A toy quadcopter's camera looks straight ahead through this part, which holds a bought lens module and fills the opening in the case's front. The datum is the lens's axis at the module's square base, 8 × 8 mm, which lies behind it. From there the barrel runs forward, 5.0 mm across for 2.5 mm and 4.7 mm up to 5.0 mm, and the domed glass ends at 5.5 mm. It must not be scratched when the craft noses into a low sill. The lower case offers two upright slots, 12.7 mm apart over their outer ends and 1.1 mm wide from the datum forward, which begin 2.0 mm below the axis and are open at the top, 1.0 mm above it. Between them the opening is 10.6 mm wide and runs out through the case's underside, 4.4 mm below the axis; the upper case closes it 4.1 mm above the axis, and leaves the space over the slots free for another 1 mm. 100,000 a year.

The slots are open at the top, so the holder can simply be pushed down into them before the case closes. It has a wing on each side, 1 mm thick, with a small crush rib that makes it 0.04 mm tight. No screw or glue is needed there, and the lens doesn't rattle.

Black ABS, moulded and parted at the back face, suits a visible part that carries hardly any load.

The block is 10.4 mm wide, 8 mm high and 4.2 mm deep, which leaves 0.1 mm a side in the opening. From it a round nose, about 7 mm across, reaches to 6.2 mm ahead of the datum. The glass therefore sits 0.7 mm behind the rim, and a sill touches the rim first. The mouth flares from 3.0 to 3.6 mm, away from the picture's edge.

The bore is 5.06 mm for the 5.0 mm barrel: close enough to aim it, with room for a film of glue. Two pockets from behind keep the walls beside the bore thin, so that the front doesn't sink. The top front edge is bevelled.

The model, in CadQuery:

```python
"""Lens holder. Built along z, from its back face on the lens's axis."""

import math
import cadquery as cq

CAM = dict(rear=-16.5, front=25.4, half=11.8, r=3.6, bottom=1.4, seam=6.8, shoulder=11.2, top=16.3)
LENS_Z, LENS_BLOCK = 5.8, dict(rear=23.2, front=27.4, half=5.2, bottom=1.9, top=9.9)
LENS_WING = dict(half=6.25, bottom=3.8, t=1.0, tight=0.04)
LENS_BROW = 1.2
LENS_NOSE = dict(x=29.4, d=7.4, aperture=3.5)


def lean(degrees):
    return math.tan(math.radians(degrees))


def pad(x0, x1, y0, y1, z0, z1, r=0.0, draft=1.0):
    """A rib, pad or pocket with these sizes at z0, that narrows toward z1."""
    long, wide = abs(x1 - x0), abs(y1 - y0)
    outline = cq.Workplane("XY", origin=((x0 + x1) / 2, (y0 + y1) / 2, z0)).rect(long - 2 * r, wide - 2 * r)
    if r:
        outline = outline.offset2D(r)
    return outline.extrude(z1 - z0, taper=draft)


b, n, w = LENS_BLOCK, LENS_NOSE, LENS_WING
deep, nose = b["front"] - b["rear"], n["x"] - b["rear"]

holder = pad(-b["half"], b["half"], b["bottom"] - LENS_Z, b["top"] - LENS_Z, 0, deep, 0.5)
holder = holder.faces(">Z").edges().chamfer(0.3)
brow = cq.Plane(origin=(0, b["top"] - LENS_Z - LENS_BROW, deep), xDir=(1, 0, 0), normal=(0, 1, 1))
holder = holder.cut(cq.Workplane(brow).rect(20, 10).extrude(3))

# wings that stand in the case's cheeks, each with a crush rib
holder = holder.union(pad(-w["half"], w["half"], w["bottom"] - LENS_Z, 7.6 - LENS_Z, 0, w["t"]))
for s in (1, -1):
    holder = holder.union(
        pad(
            s * (w["half"] - 0.65), s * (w["half"] - 0.1),
            w["bottom"] + 0.1 - LENS_Z, CAM["seam"] - LENS_Z,
            w["t"], w["t"] + 0.1 + w["tight"],
            draft=40,
        )
    )

barrel = (
    cq.Workplane("XY", origin=(0, 0, deep - LENS_BROW))
    .circle((n["d"] - 0.1) / 2)
    .extrude(nose - deep + LENS_BROW, taper=4)
)
holder = holder.union(barrel).faces(">Z").edges().fillet(0.5)

# the lens's bore, with a lead-in at the back and a flared aperture in front
seat, aperture = nose - 1.1, (n["aperture"] - 0.5) / 2
bore = (
    cq.Workplane("XZ")
    .polyline(
        [
            (0, 0),
            (5.4 / 2, 0),
            (5.06 / 2, (5.4 - 5.06) / 2 / lean(30)),
            (5.06 / 2, 2.5),
            (5.06 / 2 - (seat - 2.5) * lean(0.7), seat),
            (aperture + 0.1 * lean(14), seat),
            (aperture + 1.2 * lean(14), nose),
            (0, nose),
        ]
    )
    .close()
    .revolve(360, (0, 0), (0, 1))
)
holder = holder.cut(bore)
for s in (1, -1):
    holder = holder.cut(pad(s * 3.35, s * 4.35, -2.9, 2.4, 0, deep - 1.1, 0.3))

result = holder
```
